Please design the cover for the upper coil end of a small external-rotor motor. It keeps wires and a thermal switch away from the rotor that spins round and over them.

Datum is the top face of the stator iron, on the motor's axis.

- Seat: an insulating cheek, 1.2 high, out to radius 32.
- Centring: a fixed collar, 32.6 outside diameter, its top at 15.2.
- To be covered: coils from radius 17 to 29.7, up to 14 high; slot wedges that reach radius 30.3 at up to 3.5 high; and a switch, 12 × 7 × 4, lying on the coils at radius 23.5 with its long side tangential.
- Rotor: its inside narrows from radius 33 at height 3 to 32.3 at 23.5, where its roof begins.

The cap is put on before the wound stator is varnished. The winding may reach 130 °C. 20,000 a year.

This is a ring-shaped trough, open downward, injection moulded in flame-retardant glass-filled PBT to stand the heat beside the winding. The wall is 1.2 throughout.

The outer wall starts at an inside radius of 30.6, just past the wedges, and stands on the cheek. It leans inward by 2°, which gives the mould its draft and follows the rotor's own taper. About 1.3 of clearance remains all the way up.

Inside, the roof is at 18.5. That leaves 4.5 over the coils for the switch, which is 4 high. The top of the cap is at 19.7, 3.8 under the rotor's roof.

A short inner skirt reaches down to 14 and so overlaps the collar by 1.2, with 0.25 of radial play. It centres the cap while the varnish sets. There are no undercuts, so a plain two-part mould will do.

The model, in FreeCAD:

```python
"""Top coil cap."""

import FreeCAD as App
import Part
from FreeCAD import Vector
from math import radians, sin, tan

DRAFT_CORE = 2
PLASTIC, PLASTIC_DRAFT = 1.2, 0.6
SPOOL_R = 15.3
SPOOL_T = 1
COIL_H = 14
COIL_CORNER = 2
TROUGH_R, SKIRT_PLAY, HOOD_H = 30.6, 0.25, 4.5
SKIRT_R = SPOOL_R + SPOOL_T + SKIRT_PLAY


def lean(height, draft):
    return height * tan(radians(draft))


def section(*corners):
    """A half section to revolve, from corners (r, z) or (r, z, fillet radius)."""
    points = [Vector(c[0], 0, c[1]) for c in corners]
    edges, path = [], []
    for i, (corner, p) in enumerate(zip(corners, points)):
        start, end, arcs = p, p, []
        if len(corner) == 3:
            radius = corner[2]
            a = (points[i - 1] - p).normalize()
            b = (points[(i + 1) % len(points)] - p).normalize()
            angle = a.getAngle(b) / 2
            start, end = p + a * (radius / tan(angle)), p + b * (radius / tan(angle))
            middle = p + (a + b).normalize() * (radius / sin(angle) - radius)
            arcs = [Part.Arc(start, middle, end).toShape()]
        if path:
            edges.append(Part.LineSegment(path[-1], start).toShape())
        edges += arcs
        path += [start, end]
    edges.append(Part.LineSegment(path[-1], path[0]).toShape())
    return Part.Face(Part.Wire(edges))


def cap_section(hood):
    """A trough over a coil end, which centres on the insulation's collar and sits on its cheek; hood: extra headroom."""
    top, slope = COIL_H + hood, lean(hood + PLASTIC, PLASTIC_DRAFT)
    wall = TROUGH_R - lean(top - PLASTIC, DRAFT_CORE)
    skirt = [(SKIRT_R + PLASTIC + slope, top, PLASTIC / 2), (SKIRT_R + PLASTIC, COIL_H)] if hood else []
    return section((TROUGH_R + PLASTIC, PLASTIC), (TROUGH_R, PLASTIC), (wall, top, COIL_CORNER / 2), *skirt,
                   (SKIRT_R, COIL_H), (SKIRT_R + slope, top + PLASTIC), (wall + PLASTIC, top + PLASTIC, COIL_CORNER))


cap = cap_section(HOOD_H).revolve(Vector(0, 0, 0), Vector(0, 0, 1), 360)

result = cap
Part.show(result)
```
